- Upright in the side of a CNC router's welded base. It ties the bottom rail to the top rail between two bays.
- Datum: the post's centre. The rails are 80 mm square steel tubes, in line above and below, with facing surfaces at +142.5 and -142.5 mm.
- Cover panels fill most of the bays and must lie flush with the rails' outer faces.
- Worst case, one post alone takes a side's share of the drive thrust: 635 N along the rails.
- Both ends are welded all round to the rails. The frame is then powder-coated and cured in an oven.
- 800 needed a year.

The post closes a 285 mm gap between 80 mm tubes, so I saw it square from the same size of S235 tube. Its faces then run flush with the rails and leave the panels a straight edge.

The wall is 2.5 mm. With both ends held, 635 N gives 635 x 0.285/2 = 90 N m at each weld. On a section modulus of about 19,000 mm³ that is 5 MPa, so strength doesn't ask for more.

Welding shuts both ends, and the oven would heat the trapped air. A 7 mm vent through one wall at mid-height lets it out. That wall faces into the machine, away from view. One saw cut at each end and one jig-drilled hole make the part.

CAD program (build123d, mm):

```python
"""Post."""

from build123d import *

BASE_H = 570
TUBE, TUBE_WALL, TUBE_R = 80, 2.5, 4
SILL_Z, LINTEL_Z = 165, BASE_H - TUBE / 2
BAY_H = LINTEL_Z - SILL_Z - TUBE
VENT = 7
UP, DOWN, RIGHT, LEFT, REAR, FRONT = (Vector(v) for v in ((0, 0, 1), (0, 0, -1), (1, 0, 0), (-1, 0, 0), (0, 1, 0), (0, -1, 0)))
HANG = (Align.CENTER, Align.CENTER, Align.MAX)


def facing(point, way, across=None):
    return Location(Plane(point, x_dir=across, z_dir=way))


def bore(places, d, depth, top=0):
    """Holes along each place's z, from top downward."""
    with Locations(*[place * Pos(0, 0, top) for place in places]):
        Cylinder(d / 2, depth, align=HANG, mode=Mode.SUBTRACT)


def tube(plane, w, h, length, wall=TUBE_WALL, r=TUBE_R):
    with BuildSketch() as section:
        RectangleRounded(w, h, r)
        RectangleRounded(w - 2 * wall, h - 2 * wall, r - wall, mode=Mode.SUBTRACT)
    extrude(plane * section.sketch, length / 2, both=True)


with BuildPart() as p:
    tube(Plane.XY, TUBE, TUBE, BAY_H)
    bore([facing((-TUBE / 2, 0, 0), LEFT)], VENT, TUBE_WALL)  # vent

result = p.part
```
